Guests see the tray resting on the robot's open left hand. In fact a steel frame holds the tray, and this part is the hand around that frame. It bears no load beyond knocks and wiping.

Measure from the wrist's centre, forward along the hand and up. The arm's shell ends there in an oval of 56 x 46 mm and rises at 30 degrees. A 25 mm tube comes through it, turns level 27 mm forward with its axis 15 mm up, and ends 79 mm forward. On the tube sits a steel plate, 44 mm wide and 4 mm thick, from 70 mm behind to 116 mm forward. 

The plate's top and the tray's underside are both 31.8 mm up. A tray screw comes through the plate 102 mm forward. The hand goes on from below after welding. We need 200 a year.

A palm, four fingers and a thumb, hollow and with a slot for the frame, would need a tool with many loose pieces. At 200 a year, nylon powder printing makes the hand in one piece, which is then tumbled and painted.

The palm starts as the wrist's oval, 0.5 mm off the arm's shell. The longest finger reaches 162 mm forward. The fingertips stay 0.6 mm below the tray, so they seem to hold it but never lift it off its plate.

The palm is hollow, with a wall of about 2 mm, which thins to about 1 mm under the front corners of the channel. A channel 27.6 mm wide, open at the top, lets the hand rise around the tube, and loose powder leaves through it. A bed 3.5 mm deep takes the plate with 0.5 mm of play all round and gives a broad face for bonding. The palm's rim beside the bed lies 0.6 mm under the tray, like the fingertips. Paint of 0.1 mm and the print's scatter of some 0.3 mm leave 0.2 mm of that; a rim only 0.1 mm under the tray could lift it off its plate. A 6 mm hole under the front tray screw keeps its tip clear.

CAD program (FreeCAD, mm):

```python
"""Left hand."""

import math
import FreeCAD as App
import Part
from FreeCAD import Vector

GLUE = 0.1
SEAM = 0.5
SHOULDER_X, SHOULDER_Z, ARM_TOE, ARM_LEAN = 183, 1192, 10, 2
UPPER_ARM, UPPER_ANGLE, FOREARM, FOREARM_ANGLE = 322, 14, 285, 30
ARM = [(-40, 8, 8, 7, 13, 2.1), (-38, 15, 15, 13, 24, 2.2), (-33, 23, 23, 20, 36, 2.3), (-20, 33, 33, 29, 51, 2.5), (0, 39, 39, 34, 58, 2.6), (35, 40, 40, 35, 53, 2.5),
       (75, 38, 38, 36, 40, 2.2), (120, 36, 36, 35, 34, 2), (180, 35, 35, 35, 35, 2), (215, 35, 35, 35, 35, 2), (257, 38, 36, 35, 35, 2), (302, 42, 45, 36, 36, 2),
       (349, 39, 37, 36, 36, 2), (385, 35, 35, 35, 35, 2), (415, 35, 35, 35, 35, 2), (490, 29, 29, 32, 32, 2), (562, 23, 23, 28, 28, 2), (600, 23, 23, 28, 28, 2)]
CORE_D = 25
CORE_PALM = 52
PALM = [(30, 10, 31, 21), (58, 16, 38, 19), (84, 18, 42, 17), (104, 23, 42, 12)]  # from the wrist: forward, up, half width, half height
FINGERS = [(30, 152), (10, 162), (-10, 157), (-30, 142)]  # across, and how far each reaches
THUMB, FINGER_TIP, HAND_WALL = ((38, 18, 14), (92, 56)), 8, 2  # its root and tip; radius of the tips
HAND_PLATE, HAND_PLATE_W, HAND_PLATE_T, TRAY_SCREWS = (-70, 116), 44, 4, (-55, 102)
TRAY_Z = 1054

X, Y, Z = Vector(1, 0, 0), Vector(0, 1, 0), Vector(0, 0, 1)


def cos(degrees):
    return math.cos(math.radians(degrees))


def turn(axis, degrees):
    return App.Placement(Vector(), App.Rotation(axis, degrees))


def arm_plane(side):
    """An arm's parting plane at its shoulder: x along the forearm, z toward the robot's right."""
    upright = App.Placement(Vector(), App.Rotation(-Y, Z, -X))
    shoulder = App.Placement(Vector(side * SHOULDER_X, 0, SHOULDER_Z), App.Rotation())
    return shoulder * turn(Z, -side * ARM_TOE) * turn(Y, side * ARM_LEAN) * upright * turn(Z, FOREARM_ANGLE)


ELBOW_BEND = 90 - UPPER_ANGLE + FOREARM_ANGLE
UPPER_WAY = App.Rotation(Z, -ELBOW_BEND).multVec(X)
ELBOW = UPPER_WAY * UPPER_ARM
WRIST = ELBOW + Vector(FOREARM, 0, 0)


def hand_plane(side):
    """At the wrist: x forward, z up."""
    return App.Placement(arm_plane(side).multVec(WRIST), App.Rotation(Z, -90 - side * ARM_TOE))


def core_corners(side):
    """The corners of an arm core's centre line: elbow, heel and palm."""
    elbow, wrist = (arm_plane(side).multVec(p) for p in (ELBOW, WRIST))
    heel = wrist + (wrist - elbow) * ((TRAY_Z - HAND_PLATE_T - CORE_D / 2 - wrist.z) / (wrist - elbow).z)
    return [elbow, heel, heel + hand_plane(side).Rotation.multVec(X) * CORE_PALM]


def ellipse(plane, wide, high):
    wire = Part.Wire([Part.Ellipse(Vector(), wide, high).toShape()])
    wire.Placement = plane
    return wire


def hand_body(inset, top):
    """Palm, four fingers and thumb as a solid, cut level at top."""
    wrist = hand_plane(1).inverse() * arm_plane(1) * App.Placement(WRIST + Vector(SEAM - inset / 2, 0, 0), App.Rotation(-Z, Y, X))
    end, level = FINGER_TIP - inset, TRAY_Z - hand_plane(1).Base.z - FINGER_TIP - 0.6
    sections = [ellipse(wrist, ARM[-1][3] - inset, ARM[-1][1] - inset)]
    for x, z, wide, high in PALM:
        plane = App.Placement(Vector(min(x, PALM[-1][0] - inset), 0, z), App.Rotation(Y, Z, X))
        sections.append(ellipse(plane, wide - inset, high - inset))
    body = Part.makeLoft(sections, True, False, False, 8)
    for root, tip, thick in [*(((70, 0.8 * y, 20), (reach - FINGER_TIP, y, level), 11) for y, reach in FINGERS), (THUMB[0], (*THUMB[1], level - 0.5), 13)]:
        way = Vector(*tip) - Vector(*root)
        length = way.Length
        across = way.cross(Z)
        nose, shoulder = Vector(length + end, 0, 0), Vector(length, end, 0)
        middle = Vector(length + end * cos(45), end * cos(45), 0)
        base = Vector(0, thick - inset, 0)
        profile = Part.Wire([
            Part.LineSegment(Vector(), nose).toShape(),
            Part.Arc(nose, middle, shoulder).toShape(),
            Part.LineSegment(shoulder, base).toShape(),
            Part.LineSegment(base, Vector()).toShape(),
        ])
        finger = Part.Face(profile).revolve(Vector(), X, 360)
        finger.Placement = App.Placement(Vector(*root), App.Rotation(way, across.cross(way), across))
        body = body.fuse(finger)
    body = body.removeSplitter()
    return body.cut(Part.makeBox(400, 400, 100, Vector(-200, -200, top)))


def hand():
    """The left hand, hollow and palm up, with a channel for the core and a bed for the hand plate."""
    top = TRAY_Z - GLUE - hand_plane(1).Base.z
    outer, inner = hand_body(0, top), hand_body(HAND_WALL, top - HAND_PLATE_T - HAND_WALL)
    elbow, heel, end = (hand_plane(1).inverse().multVec(p) for p in core_corners(1))
    gap = CORE_D / 2 + 0.8
    part = outer.cut(inner)

    # channel
    drop, ease = gap / cos(FOREARM_ANGLE), 7
    points = [(elbow.x, elbow.z - drop), (heel.x - ease, heel.z - drop - ease * math.tan(math.radians(FOREARM_ANGLE))), (heel.x + ease + 4, heel.z - gap),
              (end.x + 2, heel.z - gap), (end.x + 2, 60), (elbow.x, 60)]
    outline = Part.makePolygon([Vector(x, -gap - 0.5, z) for x, z in points + points[:1]])
    part = part.cut(Part.Face(outline).extrude(Vector(0, 2 * (gap + 0.5), 0)))

    # bed
    bed = Part.makeBox(HAND_PLATE[1] - HAND_PLATE[0] + 1, HAND_PLATE_W + 1, 10,
                       Vector(HAND_PLATE[0] - 0.5, -(HAND_PLATE_W + 1) / 2, top - HAND_PLATE_T))
    bed = bed.makeFillet(10, [e for e in bed.Edges if e.BoundBox.ZLength > 5])
    part = part.cut(bed)

    # rim, as far under the tray as the fingertips; the cut ends behind them
    part = part.cut(Part.makeBox(HAND_PLATE[1] - HAND_PLATE[0], 3 * HAND_PLATE_W, 5,
                                 Vector(HAND_PLATE[0], -1.5 * HAND_PLATE_W, top + GLUE - 0.6)))

    return part.cut(Part.makeCylinder(3, 7, Vector(TRAY_SCREWS[1], 0, top - 7)))


result = hand()
Part.show(result)
```
